We need the iron core for the stator of a two-pole, three-phase motor on 50 Hz. It is 60 mm long.

Outside, it sits in an aluminium frame bored to 110 H7, with 3 mm of wall. It must not turn there under 4.5 Nm, at anything up to 110 °C. Inside, a rotor 57.4 mm across turns with an air gap of 0.3 mm.

The core carries 2.6 mWb per pole. Each phase brings 840 conductors of 0.5 mm copper, which are drawn in from the bore. They lie in 0.25 mm film and are closed in by 0.5 mm wedges; bare copper should fill less than half of the room it gets. Yearly number: 50,000.

Alternating flux calls for thin sheet, so the core is 120 laminations of 0.5 mm M400-50A, stamped and interlocked in the die.

I choose 24 slots, which is four per pole and phase. Each then holds 840 / 8 = 105 conductors: 20.6 mm² of copper in a 58 mm² slot. Film and wedge leave about 47.4 mm² of that for the wires, so copper fills 43% of its room, less than the half allowed. The slots widen outward so that the teeth stay parallel, 3.5 mm wide. The yoke behind them is 13.9 mm deep. It carries half of the pole's flux, 1.3 mWb over 13.9 × 60 mm, or about 1.55 T; the teeth reach about 1.6 T, so neither is wasted. The slot mouths are 2.2 mm wide, which lets the wires in a few at a time.

The outside is ground to 110.15 mm. In its bore that is 0.10 to 0.16 mm tight. Aluminium outgrows steel by about 0.0011 mm per kelvin here, so even the loosest pair holds to about 110 °C.

The part in FreeCAD (millimetres):

```python
"""Stator core."""

from math import cos, radians, sin, tan
import FreeCAD as App
import Part
from FreeCAD import Vector

STATOR_D = 110
SHRINK_FIT = 0.15
CORE_L = 60
BORE_D = 58
SLOTS, SLOT_TOP, SLOT_CENTRE, SLOT_R, SLOT_MOUTH = 24, 30.2, 38, 3.2, 2.2
SLOT_FLARE = 180 / SLOTS


def slot(inset=0, top=SLOT_TOP, corner=0):
    """The stator slot on +X, as long as the core, less an inset at its sides and bottom; its two top corners may be rounded."""
    r, flare = SLOT_R - inset, radians(SLOT_FLARE)
    x, y = SLOT_CENTRE - r * sin(flare), r * cos(flare)
    half = y - (x - top) * tan(flare)
    sides = Part.makePolygon([Vector(x, y, 0), Vector(top, half, 0), Vector(top, -half, 0), Vector(x, -y, 0)])
    bottom = Part.Arc(Vector(x, -y, 0), Vector(SLOT_CENTRE + r, 0, 0), Vector(x, y, 0)).toShape()
    section = Part.Face(Part.Wire(sides.Edges + [bottom]))
    solid = section.extrude(Vector(0, 0, CORE_L))
    if corner:
        edges = [e for e in solid.Edges
                 if abs(e.CenterOfMass.x - top) < 1e-6 and abs(e.CenterOfMass.z - CORE_L / 2) < 1e-6]
        solid = solid.makeFillet(corner, edges)
    return solid


def polar(shape):
    """Copies of a shape around Z, one for each slot."""
    return [shape.rotated(Vector(0, 0, 0), Vector(0, 0, 1), i * 360 / SLOTS) for i in range(SLOTS)]


stock = 0

core = Part.makeCylinder((STATOR_D + SHRINK_FIT) / 2 + stock, CORE_L)
core = core.cut(Part.makeCylinder(BORE_D / 2, CORE_L))
core = core.cut(polar(slot()))
mouth = Part.makeBox(4, SLOT_MOUTH, CORE_L, Vector(BORE_D / 2 - 2, -SLOT_MOUTH / 2, 0))
core = core.cut(polar(mouth))

result = core.removeSplitter()
Part.show(result)
```
